Three soft fingers hang from this piece and get their air through it. Datum: the flat face that the finger roots seal against, z upward; fingers at 90°, 210° and 330°.
- Each finger takes air through a 4 mm hole at 21 mm radius. All three work together, from +100 to -60 kPa.
- Supply: one M5 port. Users want a choice of three sides.
- A clamp ring below pulls up on M3 x 10 screws with 1 mm washers, at 34.5 mm radius over the fingers and 27 mm between them, and needs 4 mm of each screw. Its two 3 mm dowels stand 3 mm proud at 25.5 mm radius, at 20° and 160°.
- A centre clamp needs an M4 thread on the axis, entered 7 mm.
- A yoke sits at z = 24. Its lugs reach down to z = 13, with flat inner faces 17.55 mm from the axis at 30°, 150° and 270°, each with two M3 screws 20 mm apart at z = 18, entering 4 mm. Midway between each two screws the yoke leaves a gap 13 mm wide, open from below up to z = 24.
- Keep it light; 500 a year.

Each side of a triangle lies opposite a corner, and that settles the air path. I drill 4.2 mm from the middle of each face, through the axis, to the far corner, where a 4 mm riser drops to a finger. The three drillings cross at z = 16, so any port feeds all the fingers, and no outside end needs closing except the two spare ports.

The body's faces are 17.5 mm from the axis, a sliding fit in the yoke. Below it, a 5 mm flange carries the clamp screws, with lobes only where the screws are.

The sealing face has to be flat, the yoke's faces true and the holes cross-drilled, so I mill it from 6061-T6. A casting would need all of that machining anyway.

A 3 mm pocket in the top and three 10 mm holes from below, 11 mm deep, save mass. Both stay at least 2.5 mm from the ports and airways. The dowel holes are 3.1 mm wide, so the ring slips on.

CAD program (build123d, mm):

```python
"""Manifold."""

from functools import cache
from math import cos, radians, sin, tan
from build123d import *

EDGE = 0.3  # edge break
M3, M4, M5, M6, M8 = 3, 4, 5, 6, 8
CLEAR = {M3: 3.4, M4: 4.5, M6: 6.6}  # clearance holes
CORE = {M3: 2.5, M4: 3.3, M5: 4.2, M8: 6.8}  # tap drills
FINGER_ANGLES = (90, 210, 330)
FACE_ANGLES = (270, 30, 150)  # the manifold's faces, each opposite a finger
PIN_SLIP_D = 3.1
SIDE_SCREW_PITCH, SIDE_SCREW_DROP = 20, 6
BODY_FACE, BODY_CORNER, BODY_H, BODY_CHAMFER, BODY_BLEND = 17.5, 7.5, 19, 1, 1
FLANGE_H = 5
LEAF_BACK, LEAF_HALF, LEAF_CORNER = 31.5, 21, 13
LOBE_R, LOBE_BLEND = 4, 4
INNER_SCREW_R, OUTER_SCREW_R = 27, 34.5
PORT_DROP, PORT_CHAMFER_D = 8, 5.8  # M5 x 0.8 air ports
PORT_THREAD_L, AIRWAY_L = 7, 40
RISER_D, RISER_R = 4, 21
SIDE_THREAD_L, SIDE_DRILL_L = 5, 6.5
DOWEL_R = 25.5
DOWEL_ROOM = 3.8
DOWEL_TURN = 10  # degrees beside an inner clamp screw, where the ring's land is wide enough for a press fit
TRAY_FACE, TRAY_CORNER, TRAY_DEPTH = 14, 4, 3  # lightening pocket under the yoke
WELL_D, WELL_R, WELL_DEPTH = 10, 10, 11  # lightening holes between the fingers
CENTRE_THREAD_L, CENTRE_DRILL_L = 8.5, 10.5
MANIFOLD_H = FLANGE_H + BODY_H
PORT_Z = MANIFOLD_H - PORT_DROP
UP = (Align.CENTER, Align.CENTER, Align.MIN)
FLIP = Rot(180, 0, 0)


def polar(r, angle, z=0):
    return (r * cos(radians(angle)), r * sin(radians(angle)), z)


def side_plane(angle, r, z):
    """A plane that faces outward at that azimuth, with its y axis up."""
    return Plane(polar(r, angle, z), x_dir=polar(1, angle + 90), z_dir=polar(1, angle))


CLAMP_SCREWS = [polar(OUTER_SCREW_R, a) for a in FINGER_ANGLES] + [polar(INNER_SCREW_R, a) for a in FACE_ANGLES]
DOWELS = [polar(DOWEL_R, FACE_ANGLES[1] - DOWEL_TURN), polar(DOWEL_R, FACE_ANGLES[2] + DOWEL_TURN)]
SIDE_SCREWS = [(-SIDE_SCREW_PITCH / 2, 0), (SIDE_SCREW_PITCH / 2, 0)]
WELLS = [polar(WELL_R, a) for a in FACE_ANGLES]


def turned(*corners):
    """A half section from (radius, z) corners, to be revolved about Z."""
    with BuildSketch(Plane.XZ) as half:
        Polygon(*corners, align=None)
    return half.sketch


def drilled(d, depth, mouth=0):
    """What a 118 degree drill takes out below z = 0, with a 90 degree chamfer out to the mouth's diameter."""
    entry = [(mouth / 2, 0), (d / 2, (d - mouth) / 2)] if mouth else [(d / 2, 0)]
    with BuildPart() as hole:
        revolve(turned((0, 0), *entry, (d / 2, -depth), (0, -depth - d / 2 * tan(radians(31)))), Axis.Z)
    return hole.part


def trefoil(back, half, corner, blend, lobes=()):
    """A round-cornered leaf for each finger, with lobes for the screws and blended hollows."""
    with BuildSketch() as outline:
        with PolarLocations(back / 2, len(FINGER_ANGLES), FINGER_ANGLES[0]):
            RectangleRounded(back, 2 * half, corner)
        for spot in lobes:
            with Locations(spot):
                Circle(LOBE_R)
        offset(amount=blend)
        offset(amount=-blend, mode=Mode.REPLACE)
    return outline.sketch


@cache
def flange_outline():
    return trefoil(LEAF_BACK, LEAF_HALF, LEAF_CORNER, LOBE_BLEND, CLAMP_SCREWS)


def body_outline(face=BODY_FACE, corner=BODY_CORNER):
    with BuildSketch() as outline:
        RegularPolygon(face, 3, major_radius=False, rotation=FINGER_ANGLES[0])
        fillet(outline.vertices(), corner)
    return outline.sketch


port, airway = drilled(M5, PORT_THREAD_L, PORT_CHAMFER_D), drilled(CORE[M5], AIRWAY_L)
side_thread, side_drill = drilled(M3, SIDE_THREAD_L), drilled(CORE[M3], SIDE_DRILL_L)
centre_thread, centre_drill = drilled(M4, CENTRE_THREAD_L, M4 + 2 * EDGE), drilled(CORE[M4], CENTRE_DRILL_L)
riser = drilled(RISER_D, PORT_Z)
with BuildPart() as manifold:
    extrude(flange_outline(), FLANGE_H)
    extrude(body_outline(), MANIFOLD_H)
    fillet(manifold.faces().filter_by(Plane.XY).sort_by(Axis.Z)[1].inner_wires()[0].edges(), BODY_BLEND)
    chamfer(manifold.edges().group_by(Axis.Z)[-1], BODY_CHAMFER)
    extrude(Plane.XY.offset(MANIFOLD_H) * body_outline(TRAY_FACE, TRAY_CORNER), -TRAY_DEPTH, mode=Mode.SUBTRACT)
    with Locations(*WELLS):
        Cylinder(WELL_D / 2, WELL_DEPTH, align=UP, mode=Mode.SUBTRACT)
    add([centre_thread, centre_drill], rotation=(180, 0, 0), mode=Mode.SUBTRACT)
    with Locations(*CLAMP_SCREWS):
        Hole(CLEAR[M3] / 2)
    for angle in FACE_ANGLES:
        with Locations(side_plane(angle, BODY_FACE, PORT_Z)):
            add([port, airway], mode=Mode.SUBTRACT)
        with Locations(side_plane(angle, BODY_FACE, MANIFOLD_H - SIDE_SCREW_DROP)), Locations(*SIDE_SCREWS):
            add([side_thread, side_drill], mode=Mode.SUBTRACT)
    with Locations(*[polar(RISER_R, angle) for angle in FINGER_ANGLES]):
        add(riser, rotation=(180, 0, 0), mode=Mode.SUBTRACT)
    with Locations(*[Pos(spot) * FLIP for spot in DOWELS]):
        CounterSinkHole(PIN_SLIP_D / 2, PIN_SLIP_D / 2 + EDGE, DOWEL_ROOM, 90)

result = manifold.part
```
